- One of the lifting propellers of a 94 g toy quadcopter. It turns anticlockwise seen from above.
- Shaft: plain steel, 1 mm across, upright; its top end is at z 0.8, the datum being the middle plane of the blades. The propeller is pushed on by hand from above and must pull off again.
- The motor holder's roof is below it at z -4.5; don't rub.
- Guard ring: 70 mm bore round the same axis. Leave at least 4 mm at the tips.
- Duty: 23.5 g of lift at about 23,100 rpm for no more than 1.3 mN m; up to about 31,000 rpm at full throttle on a fresh battery.
- It strikes walls, grass and fingers.
- Annual quantity: 200,000.

Because it will strike things, the propeller is injection moulded in polypropylene, which bends where a stiffer plastic would chip.

Two blades reach 60 mm across, which leaves 5 mm to the ring. The pitch is 26 mm: the blade lies at about 8 degrees at the tip and steepens inward, held at 30 degrees near the hub. The chord is widest, 9.2 mm, at a radius of 18.5 mm. The underside is flat and the middle 0.9 mm thick, with 0.6 mm edges so that the plastic still fills them.

A blade weighs about 0.15 g with its centre at 16 mm, so at 31,000 rpm it pulls with some 25 N. Over about 3 mm² at the hub that is 8 MPa, well within the material.

The bore has three flats, each 0.05 mm tight on the shaft, over 4 mm. They grip without a tight tolerance. The bore is blind, so the shaft's end sets the height and leaves 0.9 mm above the holder.

The model, in CadQuery:

```python
"""Anticlockwise propeller."""

import math
import cadquery as cq

DRAFT = 1
RIB_DRAFT = 0.6
HOLDER_TOP = -4.5
ROOF_T = 1
SHAFT_OUT = 6.3
MOTOR_Z = HOLDER_TOP - ROOF_T
PROP_R, HUB_D, HUB_Z, HUB_PIT = 30, 4.2, (-3.6, 3.2), 1
HUB_BORE, HUB_FLATS = 1.2, 0.9  # three flats in the bore grip the shaft
PROP_PITCH, ROOT_ANGLE = 26, 30
CHORDS = [(1.2, 3.2), (4, 5.2), (8, 7.4), (13, 8.8), (18.5, 9.2), (24, 8.4), (27.5, 6.5), (29.3, 4.2), (PROP_R, 1.8)]  # radius, chord
BLADE = [(r, chord, min(ROOT_ANGLE, math.degrees(math.atan2(PROP_PITCH, math.tau * r)))) for r, chord in CHORDS]
BLADE_T, BLADE_EDGE = 0.9, 0.6  # thick enough to fill


def rise(angle):
    return math.tan(math.radians(angle))


def polar(r, angle):
    return r * math.cos(math.radians(angle)), r * math.sin(math.radians(angle))


def post(d, root, tip, draft=RIB_DRAFT):
    """A drafted boss or core pin along z, d across at its tip."""
    high = abs(tip - root)
    return cq.Workplane(obj=cq.Solid.makeCone(d / 2 + high * rise(draft), d / 2, high, cq.Vector(0, 0, root), cq.Vector(0, 0, tip - root)))


hand = 1

sections = []
for r, chord, angle in BLADE:
    y, z = polar(chord / 2, angle)
    low, crest = -BLADE_EDGE / 2, BLADE_T / math.cos(math.radians(angle)) - BLADE_EDGE / 2
    section = (
        cq.Workplane("YZ", origin=(r, 0, 0))
        .moveTo(-y, -hand * z - low)
        .lineTo(-y, -hand * z + low)
        .lineTo(y, hand * z + low)
        .lineTo(y, hand * z - low)
        .threePointArc((0, crest), (-y, -hand * z - low))
        .close()
    )
    sections.append(section.val())
blade = cq.Workplane(obj=cq.Solid.makeLoft(sections))

bore = (
    cq.Workplane("XY", origin=(0, 0, MOTOR_Z + SHAFT_OUT))
    .circle(HUB_BORE / 2)
    .extrude(-SHAFT_OUT)
    .intersect(
        cq.Workplane("XY", origin=(0, 0, MOTOR_Z + SHAFT_OUT))
        .polygon(3, HUB_FLATS / math.cos(math.pi / 3))
        .extrude(-SHAFT_OUT)
    )
)

prop = (
    cq.Workplane("XY")
    .circle(HUB_D / 2)
    .extrude(HUB_Z[1], taper=DRAFT)
    .faces(">Z")
    .edges()
    .fillet(HUB_D / 3)
    .union(post(HUB_D - 2 * -HUB_Z[0] * rise(DRAFT), 0, HUB_Z[0], DRAFT))
    .union(blade)
    .union(blade.rotate((0, 0, 0), (0, 0, 1), 180))
    .cut(post(HUB_FLATS - 0.1, HUB_Z[0] - 0.1, HUB_Z[0] + 0.5, 45))
    .cut(bore)
    .cut(post(HUB_PIT, HUB_Z[1] + 0.1, HUB_Z[1] - HUB_PIT, DRAFT))
)

result = prop
```
